The length stop of a sheet shear is wound by a handwheel on top of a square column. This shaft carries the wheel and drives a toothed belt inside the column.

Positions along the shaft, from the column's middle:

- Column 80 wide, with a bronze bush of bore 14 in each wall.
- Belt pulley, bore 14, centred at 0, held by an M5 set screw.
- A slit clamp at 40 to 58 grips the shaft to lock the setting.
- A position indicator with a hollow shaft of 14 sits from 58 to 132.
- Handwheel hub at 132 to 168, bore 14, with a keyway for a 5 x 5 x 25 key. An M5 screw and washer hold it on.
- Hand force up to 100 N on the grip, at 88 radius and about 231 from the column's middle.
- The shaft is pushed through bushes and pulley from the wheel's side; clamp, indicator and wheel follow from there.
- 60 a year, indoors, lightly oiled.

Six bores of 14 mm sit on this shaft, and all are fitted from one side. One plain diameter throughout is therefore the simplest answer: C45 bright bar, ground centreless to 13.95 mm. That gives 0.05 mm of play in the bushes, and the clamp finds a true, smooth surface.

The length is 208 mm, from the column's far wall to the end of the wheel's hub. Bending is worst at the near bush: 100 N x 191 mm on 13.95 mm gives about 72 N/mm². Torsion adds only 8.8 Nm, or 17 N/mm².

The pulley's screw presses on a flat 12 mm long and about 1 mm deep, so its burr can't jam in a bore when the shaft is drawn out. The key's seat has round ends, is 25 mm long and 3 deep, and lies in the middle of the hub. An M5 thread, 14 mm deep, takes the wheel's screw.

CAD program (build123d, mm):

```python
"""Wheel shaft."""

from build123d import *

PX = (1, 0, 0)
PZ = (0, 0, 1)
NZ = (0, 0, -1)
ORIGIN = (0, 0, 0)
CUT = Mode.SUBTRACT
COLUMN_W = 80
WHEEL_X = 132
WHEEL_HUB = 36
WHEEL_D = 13.95
WHEEL_KEY = (5, 25, 4)
PULLEY_FLAT = (6, 12)


def at(place, way=PZ, across=None):
    """A place whose z points that way."""
    return Location(Plane(origin=place, x_dir=across, z_dir=way))


def row(places, way=PZ, across=None):
    return [at(place, way, across) for place in places]


def bar(x0, x1, y0, y1, z0, z1, mode=Mode.ADD, frame=Pos()):
    with Locations(frame * Pos((x0 + x1) / 2, (y0 + y1) / 2, (z0 + z1) / 2)):
        Box(abs(x1 - x0), abs(y1 - y0), abs(z1 - z0), mode=mode)


def boss(d, length, places=(ORIGIN,), way=PZ, mode=Mode.ADD):
    with Locations(*row(places, way)):
        Cylinder(d / 2, length, align=(Align.CENTER, Align.CENTER, Align.MIN), mode=mode)


def drill(d, depth, places=(ORIGIN,), way=PZ):
    boss(d, depth, places, way, CUT)


def keyseat(width, length, floor, z, height, mode=CUT):
    """A round-ended key or its seat on the +x side of a shaft along z (DIN 6885 A)."""
    with BuildSketch(Plane.YZ.offset(floor)) as sketch:
        with Locations((0, z)):
            SlotOverall(length, width, rotation=90)
    extrude(sketch.sketch, height, dir=PX, mode=mode)


def screw_flat(floor, length, z):
    """A flat for a set screw on the +x side of a shaft along z."""
    bar(floor, 2 * floor, -floor, floor, z - length / 2, z + length / 2, CUT)


with BuildPart() as p:
    boss(WHEEL_D, WHEEL_X + WHEEL_HUB + COLUMN_W / 2, [(0, 0, -COLUMN_W / 2)])
    chamfer(p.edges().filter_by(GeomType.CIRCLE), 0.5)
    screw_flat(*PULLEY_FLAT, 0)
    keyseat(*WHEEL_KEY, WHEEL_X + WHEEL_HUB / 2, 5)
    drill(5, 14, [(0, 0, WHEEL_X + WHEEL_HUB)], NZ)

result = p.part
```
